This removable front covers a feeder's mechanism in a switchgear cabinet, 120 a year, in a space 325 mm wide and 666 mm high. In mm from that space's lower left corner, it must leave free a 30 mm hand lever at (116, 87) and (116, 247), each with a flag 37 to the right and, 36 below, a padlock slide whose 40 mm wide lug travels 40, from 38 left of the lever's middle to 42 right of it, where it is shut; buttons of 36 at (115, 528) and (110, 485); the same lever at (47, 429), for charging; and flags at (54, 506) and (101, 418). It carries instruments with cut-outs 92 x 45 at (257, 413) and 66 x 30 at (249, 344) and a flatted 22 mm lock at (185, 248), frames a 60 mm gauge at (277, 583), and meets M5 threads in posts 20 mm behind its face, at 12 and 313 across and 25, 306 and 627 up, with screws that have a 7 mm shoulder 20 long. The cover below is lifted 7 into the space to come off.

So many openings at so few pieces rule out a press tool. The panel is laser cut from 1.5 mm mild steel, folded and powder coated.

All four edges fold back 20 mm. They stiffen the sheet and bring it against the posts. The shoulders of the six screws stop there too, so the screws don't dish the face. It measures 324 x 652 mm, which leaves 0.5 mm at each side, 4 mm above, and 10 mm below for the lifted cover.

The two lever holes with slides are 38 mm, wide enough to find the shafts by feel. The charging hole is 32 mm, which leaves the lever 1 mm all round. Moving buttons get 0.25 mm all round, and the gauge 0.5 mm, since it is carried from behind. The lock's hole has two flats, 20.3 mm apart, so that the barrel can't turn with the key.

Each padlock slide runs in a slot 80 x 10 mm. An ear of the same sheet is bent out of the slot's lower edge, with an 8 mm hole for the shackle. The padlock's fixed point thus costs no extra piece.

The model, in CadQuery:

```python
"""Gauge panel.

x runs from the left edge of the panel's space, y back from its face, z up from the cabinet's foot.
The lower edge of the space is at z = 672.
"""

import cadquery as cq

BAY = 325
SKIN = 1.5
FRONT_DEPTH = 20
PANEL_Z = (682, 1334)
PANEL_SCREW_U = 12
PANEL_SCREW_Z = (697, 978, 1299)
PANEL_SCREWS = [(u, z) for u in (PANEL_SCREW_U, BAY - PANEL_SCREW_U) for z in PANEL_SCREW_Z]
FAULT_AT, VOLTAGE_AT, KEY_AT, GAUGE_AT = (257, 1085), (249, 1016), (185, 920), (277, 1255)
FAULT_CUT, VOLTAGE_CUT = (92, 45), (66, 30)
STATE_WINDOW, CHARGE_WINDOW = (54, 1178), (101, 1090)
FLAG_CUT, FLAG_OFFSET, CHARGE_CUT = (17, 35, 2), 37, (10, 19, 2)
SOCKET_HOLE = 38
CHARGE_HOLE = 32
GAUGE_D = 60
SLIDE_DROP = 36
SLIDE_TRAVEL = 40
SLIDE_U = (-60, 2)
SLIDE_SLOT, HASP_W, HASP_OUT, SHACKLE_D, SHACKLE_Y = 10, 20, 17, 8, -10
KEY_AF = 20
DEVICE_HOLE = 22.5
ROTOR_U = 116
FEEDER_ROTOR_Z = 839
INPUT_RISE = 80
CHARGE = (47, 1101)
TRIP_BUTTON = (115, 1200)
CLOSE_BUTTON = (110, 1157)
BUTTONS = [TRIP_BUTTON, CLOSE_BUTTON]
BUTTON_D = 36


def block(x, y, z):
    return cq.Workplane("XY", origin=(x[0], y[0], z[0])).box(
        x[1] - x[0], y[1] - y[0], z[1] - z[0], centered=False
    )


def circles(places, d):
    return cq.Workplane("XZ").pushPoints(places).circle(d / 2).extrude(-SKIN)


def windows(places, width, height, radius=0):
    cutter = cq.Workplane("XZ").pushPoints(places).rect(width, height).extrude(-SKIN)
    return cutter.edges("|Y").fillet(radius) if radius else cutter


def front_pan(u, z, t, depth):
    """A front sheet at y = 0 with its four edges folded back."""
    inner_u, inner_z = (u[0] + t, u[1] - t), (z[0] + t, z[1] - t)
    short_u, short_z = (u[0] + 2 * t, u[1] - 2 * t), (z[0] + 2 * t, z[1] - 2 * t)
    sides = (
        block(u, (0, depth), short_z).edges("|Z and <Y").fillet(2 * t)
        .cut(block(inner_u, (t, depth), short_z).edges("|Z and <Y").fillet(t))
    )
    ends = (
        block(short_u, (0, depth), z).edges("|X and <Y").fillet(2 * t)
        .cut(block(short_u, (t, depth), inner_z).edges("|X and <Y").fillet(t))
    )
    return sides.union(ends)


def hasp(panel, u, sill):
    """An ear turned out of the slot's lower edge. A padlock goes through it and the lug of the shut slide."""
    half = HASP_W / 2
    relief = block((u - half - SKIN, u + half + SKIN), (0, SKIN), (sill - 3 * SKIN, sill + HASP_OUT))
    ear = (
        cq.Workplane("YZ", origin=(u - half, 0, 0))
        .moveTo(0, sill - 4 * SKIN)
        .lineTo(0, sill - 2 * SKIN)
        .tangentArcPoint((-SKIN, SKIN))
        .lineTo(-HASP_OUT, sill - SKIN)
        .lineTo(-HASP_OUT, sill)
        .lineTo(-SKIN, sill)
        .tangentArcPoint((2 * SKIN, -2 * SKIN))
        .lineTo(SKIN, sill - 4 * SKIN)
        .close()
        .extrude(HASP_W)
    )
    shackle = cq.Workplane("XY", origin=(u, SHACKLE_Y, sill - SKIN)).circle(SHACKLE_D / 2).extrude(SKIN)
    return panel.cut(relief).union(ear.cut(shackle))


def panel_blank(rotor_z):
    """An operating panel with the openings of the three-position drive and the voltage indicator."""
    sockets = [(ROTOR_U, rotor_z + s * INPUT_RISE) for s in (-1, 1)]
    panel = (
        front_pan((0.5, BAY - 0.5), PANEL_Z, SKIN, FRONT_DEPTH)
        .cut(circles(PANEL_SCREWS, 7.5))
        .cut(circles(sockets, SOCKET_HOLE))
        .cut(windows([(u + FLAG_OFFSET, z) for u, z in sockets], *FLAG_CUT))
        .cut(windows([(u + SLIDE_U[1], z - SLIDE_DROP) for u, z in sockets], 2 * SLIDE_TRAVEL, SLIDE_SLOT))
    )
    for u, z in sockets:
        panel = hasp(panel, u + SLIDE_U[1] + SLIDE_TRAVEL / 2, z - SLIDE_DROP - SLIDE_SLOT / 2)
    return panel.cut(windows([VOLTAGE_AT], *VOLTAGE_CUT))


def breaker_panel_blank():
    return (
        panel_blank(FEEDER_ROTOR_Z)
        .cut(circles(BUTTONS, BUTTON_D + 0.5))
        .cut(circles([CHARGE], CHARGE_HOLE))
        .cut(windows([STATE_WINDOW], *FLAG_CUT))
        .cut(windows([CHARGE_WINDOW], *CHARGE_CUT))
        .cut(windows([FAULT_AT], *FAULT_CUT))
    )


def make_keyed_panel():
    key = circles([KEY_AT], DEVICE_HOLE).intersect(windows([KEY_AT], KEY_AF + 0.3, DEVICE_HOLE + 1))
    return breaker_panel_blank().cut(key)


def make_gauge_panel():
    return make_keyed_panel().cut(circles([GAUGE_AT], GAUGE_D + 1))


result = make_gauge_panel()
```
